The output of a steering servo turns the horn, tells a sensor its angle and carries the stop pin. Heights count from the lower bearing's top face. That bearing is 5 x 9 x 2.5 mm; the upper one, 6 x 10 x 2.5, starts at 8.4. A 16-tooth pinion, module 0.4, shift +0.5, drives it at 10.8 mm centres, from 2.9 to 6.25, in a ratio of 2.375. On the pinion's axis, wheels of 15.36 mm pass at 0.4 to 1.2 and of 14.7 mm at 6.25 to 8.15. The horn has the 25-tooth, 5.9 mm spline and an M3 screw, and ends at 15.8. From below comes a slit 3 mm sensor shaft with flats 2 mm apart from 1.9 to 5.1; a third flat, 1 mm from the axis, keys it, a quarter turn clockwise from the stop pin as seen from above. A 2 mm pin at radius 5.8 must stand up to 8.2. Stall is 1.18 N m with 59 N on the horn; travel is 90 degrees each way, and 100,000 are needed yearly.

Teeth, spline and a flatted socket in one small steel piece would mean many cuts from bar. At 100,000 a year it is metal injection moulded in 16MnCr5, then drilled, tapped, hardened on the teeth and ground on both journals.

The ratio gives 38 teeth. The 3 mm face carries 1180 / 7.6 = 155 N. Shoulders of 5.6 and 6.4 mm beside the journals let the two passing wheels clear by 0.3 and 0.25 mm.

The spline is hollow for the M3 thread. At its 5.3 mm root, stall twists it to about 45 MPa.

The socket's flats are 1.96 mm apart, so a sprung sensor shaft sits in them without play, and a funnel leads it in.

The pin's hole lies close under the tooth roots. Four tooth gaps round it are therefore filled to the pitch circle, on the side that never meets the pinion in 180 degrees of travel.

The part in build123d (millimetres):

```python
"""Output gear. z = 0 is the underside of its wheel, 2.9 above the lower bearing's top face.

Levels down to STOP_BOSS_Z count from 1.2 below that face; those from LOWER_SHOULDER_Z on count from z = 0.
"""

import math
from collections import namedtuple
from build123d import *

CASE_W = 20.2
LEAD_IN = 0.3  # on seats and spigots
Gear = namedtuple("Gear", "module teeth shift thinned")  # thinned: taken off each tooth for backlash
PRESSURE_ANGLE = 20
OUTPUT_WHEEL = Gear(0.4, 38, -0.5, 0.04)
WHEEL_1_T = 0.8
WHEEL_2_T = 1
WHEEL_3_T = 1.9
OUTPUT_WHEEL_T = 3
WHEEL_GAP = 0.35  # between wheels that pass over each other
WALL_GAP = 0.25  # between a wheel and a moulding or a shaft
END_PLAY = 0.1  # over the gears on a pin, and as much again under them
OUTPUT_END_PLAY = 0.1
BUSH_FLANGE_T = 0.35


def pitch_d(gear):
    return gear.module * gear.teeth


def tip_d(gear):
    return gear.module * (gear.teeth + 2 + 2 * gear.shift)


def root_d(gear):
    return gear.module * (gear.teeth - 2.5 + 2 * gear.shift)


DECK_T = 1.2
GEAR_1_Z = DECK_T + BUSH_FLANGE_T + END_PLAY / 2
WHEEL_2_Z = GEAR_1_Z + WHEEL_1_T + WHEEL_GAP
OUTPUT_WHEEL_Z = WHEEL_2_Z + WHEEL_2_T + WHEEL_GAP
WHEEL_3_Z = OUTPUT_WHEEL_Z + OUTPUT_WHEEL_T + WHEEL_GAP
GEARS_TOP_Z = WHEEL_3_Z + WHEEL_3_T
UPPER_BEARING_Z = GEARS_TOP_Z + WALL_GAP
Bearing = namedtuple("Bearing", "bore d width ring")
UPPER_BEARING = Bearing(6, 10, 2.5, 7.1)  # MR106
LOWER_BEARING = Bearing(5, 9, 2.5, 6)  # MR95
PUSH_FIT = 0.005  # g5, in the inner rings
SPLINE_TEETH = 25
SPLINE_D = 5.9
SPLINE_ROOT_D = 5.3
SPLINE_LAND = 0.14
SPLINE_CHAMFER = (0.7, 0.45)  # across, down
SPLINE_TOP_Z = 17
HORN_THREAD = 3
HORN_THREAD_L = 5.5
HORN_DRILL = 2.5
HORN_DRILL_L = 6.3
HORN_SINK_D = 3.2
UPPER_SHOULDER_D = 6.4  # wheel 3 passes it by 0.25
LOWER_SHOULDER_D = 5.6  # wheel 1 passes it by 0.3
SOCKET_Z = (4.2, 6.8)  # the flats for the potentiometer's shaft, over a round bore
SOCKET_PLAY = 0.2  # along the flats, so that the shaft finds its own centre
SOCKET_SPRING = 0.04  # closes the shaft's slit by so much: no play, and it slides with 2 N
STOP_R = 5.8
STOP_HOLE_D = 1.98
STOP_BOSS_Z = 3.4  # its underside
STOP_BOSS_GAPS = 4  # tooth gaps that are filled round the pin and never mesh
POT_SHAFT_D = 3
POT_FLATS = 2
POT_KEY = 0.5  # a third flat, so that it enters one way round only


def level(z):
    return Plane.XY.offset(z)


def polar(radius, angle):
    return radius * math.cos(math.radians(angle)), radius * math.sin(math.radians(angle))


def half_tooth(gear, radius, thinned):
    """Half the angle that an involute tooth spans at that radius."""
    involute = lambda a: math.tan(a) - a
    alpha = math.radians(PRESSURE_ANGLE)
    base = pitch_d(gear) / 2 * math.cos(alpha)
    thick = gear.module * (math.pi / 2 + 2 * gear.shift * math.tan(alpha)) - thinned
    return math.degrees(thick / pitch_d(gear) + involute(alpha) - involute(math.acos(min(base / radius, 1))))


def toothed(gear, over=None, play=0):
    """A spur gear's outline with a tooth on +x and round roots; over: the diameter to which its teeth are turned down; play: left round teeth and roots."""
    tip, root = (over or tip_d(gear)) / 2, root_d(gear) / 2 + max(play, 0)
    foot, step = root + gear.module / 4, 360 / gear.teeth
    shares = (0, 0.15, 0.35, 0.7, 1) if gear.teeth < 40 else (0, 0.5, 1)  # a strongly curved flank takes two arcs
    flank = [(r, half_tooth(gear, r, gear.thinned - play)) for r in (foot + (tip - foot) * share for share in shares)]
    rising, falling = [polar(r, -half) for r, half in flank], [polar(r, half) for r, half in flank[::-1]]
    corners = [*rising, (tip, 0), *falling, polar(root, step / 2), polar(foot, step - flank[0][1])]
    with BuildLine() as tooth:
        for k in range(0, len(corners) - 1, 2):
            ThreePointArc(*corners[k:k + 3])
    return Face(Wire([edge.rotate(Axis.Z, k * step) for k in range(gear.teeth) for edge in tooth.edges()]))


def turned(points):
    """The half section of a turned piece, from (diameter, z) corners."""
    with BuildSketch(Plane.XZ) as section:
        with BuildLine():
            Polyline(*[(d / 2, z) for d, z in points], close=True)
        make_face()
    return section.sketch


def spline_outline(z):
    step = 360 / SPLINE_TEETH
    tip, root = (math.degrees(SPLINE_LAND / d) for d in (SPLINE_D, SPLINE_ROOT_D))
    tooth = [(SPLINE_ROOT_D, root - step / 2), (SPLINE_D, -tip), (SPLINE_D, tip), (SPLINE_ROOT_D, step / 2 - root)]
    with BuildSketch(level(z)) as outline:
        Polygon(*[polar(d / 2, k * step + a) for k in range(SPLINE_TEETH) for d, a in tooth], align=None)
    return outline.sketch


def flatted(d, flats, z):
    """A round with two flats, and a third that keys it."""
    with BuildSketch(level(z)) as outline:
        Circle(d / 2)
        with Locations((0, d / 2 - POT_KEY)):
            Rectangle(flats, 2 * d, align=(Align.CENTER, Align.MAX), mode=Mode.INTERSECT)
    return outline.sketch


LOWER_SHOULDER_Z = DECK_T + OUTPUT_END_PLAY - OUTPUT_WHEEL_Z
OUTPUT_FOOT = LOWER_SHOULDER_Z - LOWER_BEARING.width
JOURNAL_Z = UPPER_BEARING_Z - OUTPUT_WHEEL_Z
SPLINE_Z = JOURNAL_Z + UPPER_BEARING.width
OUTPUT_TOP = SPLINE_TOP_Z - OUTPUT_WHEEL_Z
UPPER_JOURNAL_D = UPPER_BEARING.bore - PUSH_FIT
LOWER_JOURNAL_D = LOWER_BEARING.bore - PUSH_FIT


def output_gear_blank(stock=0):
    """The gear as moulded; stock is left on its two journals."""
    upper, lower = UPPER_JOURNAL_D + 2 * stock, LOWER_JOURNAL_D + 2 * stock
    with BuildPart() as spline:
        extrude(spline_outline(SPLINE_Z), amount=OUTPUT_TOP - SPLINE_Z)
        across, down = SPLINE_CHAMFER
        crown = SPLINE_D - 2 * across
        revolve(turned([(crown, OUTPUT_TOP), (crown + 4 * across, OUTPUT_TOP - 2 * down), (crown + 4 * across, OUTPUT_TOP)]), Axis.Z, mode=Mode.SUBTRACT)
    with BuildPart() as gear:
        extrude(toothed(OUTPUT_WHEEL), amount=OUTPUT_WHEEL_T)
        with BuildSketch(level(OUTPUT_WHEEL_T)):  # the stop pin's boss
            half = STOP_BOSS_GAPS * 180 / OUTPUT_WHEEL.teeth
            Circle(pitch_d(OUTPUT_WHEEL) / 2)
            Polygon((0, 0), polar(CASE_W, 180 - half), polar(CASE_W, 180 + half), align=None, mode=Mode.INTERSECT)
        extrude(amount=STOP_BOSS_Z - OUTPUT_WHEEL_Z - OUTPUT_WHEEL_T)
        revolve(turned([(0, OUTPUT_FOOT), (LOWER_JOURNAL_D - 2 * LEAD_IN, OUTPUT_FOOT), (lower, OUTPUT_FOOT + LEAD_IN + stock), (lower, LOWER_SHOULDER_Z),
                        (LOWER_SHOULDER_D, LOWER_SHOULDER_Z), (LOWER_SHOULDER_D, OUTPUT_WHEEL_T), (UPPER_SHOULDER_D, OUTPUT_WHEEL_T), (UPPER_SHOULDER_D, JOURNAL_Z),
                        (upper, JOURNAL_Z), (upper, SPLINE_Z), (0, SPLINE_Z)]), Axis.Z)
        add(spline.part)
        bore, flats = POT_SHAFT_D + SOCKET_PLAY, POT_FLATS - SOCKET_SPRING
        mouth, top = (z - OUTPUT_WHEEL_Z for z in SOCKET_Z)
        revolve(turned([(0, OUTPUT_FOOT), (bore + 2 * LEAD_IN, OUTPUT_FOOT), (bore + SOCKET_PLAY, OUTPUT_FOOT + LEAD_IN), (bore + SOCKET_PLAY / 2, mouth - 2 * LEAD_IN),
                        (flats - SOCKET_PLAY, mouth), (0, mouth)]), Axis.Z, mode=Mode.SUBTRACT)  # a funnel leads onto the flats
        extrude(flatted(bore, flats, top), amount=OUTPUT_FOOT + LEAD_IN - top, mode=Mode.SUBTRACT)
    return gear.part


with BuildPart() as gear:
    add(output_gear_blank())
    with Locations((0, 0, OUTPUT_TOP)):
        Hole(HORN_DRILL / 2, HORN_DRILL_L)
        CounterSinkHole(HORN_THREAD / 2, HORN_SINK_D / 2, HORN_THREAD_L, 90)
    with Locations((-STOP_R, 0)):
        Hole(STOP_HOLE_D / 2)

result = gear.part
```
